Design the upper seat for a suspension spring. It sits on a steel frame tube, 25 mm square with 3 mm walls, that has a 14 mm hole through its top and bottom walls. The spring stands below the tube: 28 mm outside, 21 mm inside, pushing up with 336 N at most. An M8 bolt comes up through the middle of the spring and ends the wheel arm's downward travel; it pulls with about 230 N when the robot is lifted. Your part must hold that bolt at a height the fitter can set, and offer a face above the tube for an M8 locknut. The frame is welded and powder coated. Quantity: 400 a year.

The spring is 3 mm wider than the tube, so it needs a flange of its own: 30 mm across and 3 thick, bearing on the tube's underside. The spring thus pushes the flange against the tube and doesn't load the weld. A 20 mm spigot, 6 long, centres the coil with 0.5 mm to spare all round.

A 13.8 mm stem, 29 long, passes both walls and stands 4 mm proud. That gives room for a weld round it and a face for the locknut.

The M8 thread is 14 mm long and lies in the spigot and flange end, away from the weld's heat and spatter. The rest of the bore is 9 mm, so the bolt passes freely. All of it is round, so it is turned from S235 bar, which welds readily; the spigot and thread are cut in a second chucking.

CAD program (CadQuery, mm):

```python
"""Spring post. The spring's upper seat, drawn upside down: z is 0 at the tube's underside and grows toward the spring. Its thread lies at the far end from the weld."""

import cadquery as cq

CLEAR = {3: 3.4, 4: 4.5, 5: 5.5, 6: 6.6, 8: 9}  # clearance holes, ISO 273 medium
TUBE = 25
SEAT_D = 30
SEAT_T = 3
SEAT_SPIGOT = (20, 6)
STEM = (14, TUBE + 4)
STEM_THREAD = 14
LEAD_IN = 0.5

SEAT_TOP = SEAT_T + SEAT_SPIGOT[1]

stem = cq.Workplane("XY").circle((STEM[0] - 0.2) / 2).extrude(-STEM[1]).faces("<Z").chamfer(LEAD_IN)
seat = cq.Workplane("XY").circle(SEAT_D / 2).extrude(SEAT_T).edges("%CIRCLE").chamfer(LEAD_IN)
spigot = (
    cq.Workplane("XY", origin=(0, 0, SEAT_T))
    .circle(SEAT_SPIGOT[0] / 2)
    .extrude(SEAT_SPIGOT[1])
    .faces(">Z")
    .chamfer(1)
)

result = (
    stem.union(seat)
    .union(spigot)
    .faces(">Z")
    .workplane()
    .hole(8)
    .faces("<Z")
    .workplane()
    .hole(CLEAR[8], STEM[1] + SEAT_TOP - STEM_THREAD)
)
```
